When a disposable tip is pushed into our pipette from the front, its plunger head enters a pocket with 0.3 mm of vertical play. Something must press the head down on the pocket's ledge until the jaws grip it. That is this part; we need 20,000 a year.

Take heights from the filling lever's 5 mm boss and depths from the front face of the block that carries it.

- The block's front face runs from +4 to −11 mm. Two runners on it stand 8.2 mm apart. The lever's neck clamps this part against the face, through a flat plate, from −3.5 mm upwards.
- The seated head is 7 mm across, its axis 9 mm deep, its top at −20.3 mm.
- The way to it leads through a slit 4.8 mm wide, between −18 and −20 mm.
- Below −16.5 mm a clamp closes the front. Its inner face is 0.4 mm deep.

Inserting a tip may take 15 N, of which other springs use about 8 N. The inside stays dry.

The head has to be pressed from above but can only be reached from the front, so the spring is a bent leaf. It hangs down the block's face, slopes back through the slit and ends over the head.

It is stamped and formed from 0.3 mm hard 301 strip. The upper end is 8 mm wide to sit between the runners, with a 5.2 mm hole over the boss. Lower down it narrows to 4 mm, which leaves 0.4 mm a side in the slit.

Its lowest point lies on the plunger's axis, 1 mm below the top of the seated head, so the head must lift it by that much. I estimate 2.7 N, still to be tested. At the bend that gives 2.7 × 9.15 / (4 × 0.3² / 6) = 410 MPa. Rubbing above and below at a friction of 0.2 adds about 1 N to the insertion force.

The last stretch before the low point slopes at 27° and leads the head in. The end turns up again, so that no cut edge scrapes the head.

The model, in build123d:

```python
"""Plunger spring.

x points to the front and z up. The axis of the filling lever's boss is at z = 43.5, the block's front face at x = 5.
"""

from build123d import *

TIP_X = -4
LEAF_T, BEND_R = 0.3, 4  # the leaves' strip; an inside bend radius is so many thicknesses
BLOCK_X = 5
BLOCK_Z = 32.5
BLOCK_TOP = 47.5
JAW_Z = 15.5
SEAT_Z = 23.5
FILL_SCREW_Z = 43.5
FILL_BOSS_D = 5
FILL_Z = 40
PLATE_W = 9.6
PLATE_Z = FILL_Z - 1
PLATE_HOLE_D = FILL_BOSS_D + 0.2
STEM_W = 8
PLUNGER_PATH = [(BLOCK_X + LEAF_T / 2, BLOCK_TOP), (BLOCK_X + LEAF_T / 2, BLOCK_Z - 1.5), (0.5, SEAT_Z + 1), (TIP_X, SEAT_Z - 1.3), (TIP_X - 2.5, SEAT_Z - 0.3)]
PLUNGER_SIDE = [(2, BLOCK_Z + 1.5), (STEM_W / 2, PLATE_Z), (STEM_W / 2, BLOCK_TOP)]


def across(x):
    """A sketch plane square to x; its axes are y and z."""
    return Plane.YZ.offset(x)


def both_sides(side):
    return [*side, *[(-u, v) for u, v in side[::-1]]]


def leaf(path, width, t=LEAF_T):
    """Spring strip bent along a path in x and z."""
    with BuildPart() as strip:
        with BuildLine(Plane.XZ) as line:
            FilletPolyline(*path, radius=(BEND_R + 0.5) * t)
        with BuildSketch(Plane(line.line @ 0, x_dir=(0, 1, 0), z_dir=line.line % 0)):
            Rectangle(width, t)
        sweep(path=line.line)
    return strip.part


with BuildPart() as spring:
    add(leaf(PLUNGER_PATH, PLATE_W + 1))
    with BuildSketch(across(-10)):
        Polygon(*both_sides([(PLUNGER_SIDE[0][0], JAW_Z), *PLUNGER_SIDE]), align=None)
        with Locations((0, FILL_SCREW_Z)):
            Circle(PLATE_HOLE_D / 2, mode=Mode.SUBTRACT)
    extrude(amount=20, mode=Mode.INTERSECT)

result = spring.part
```
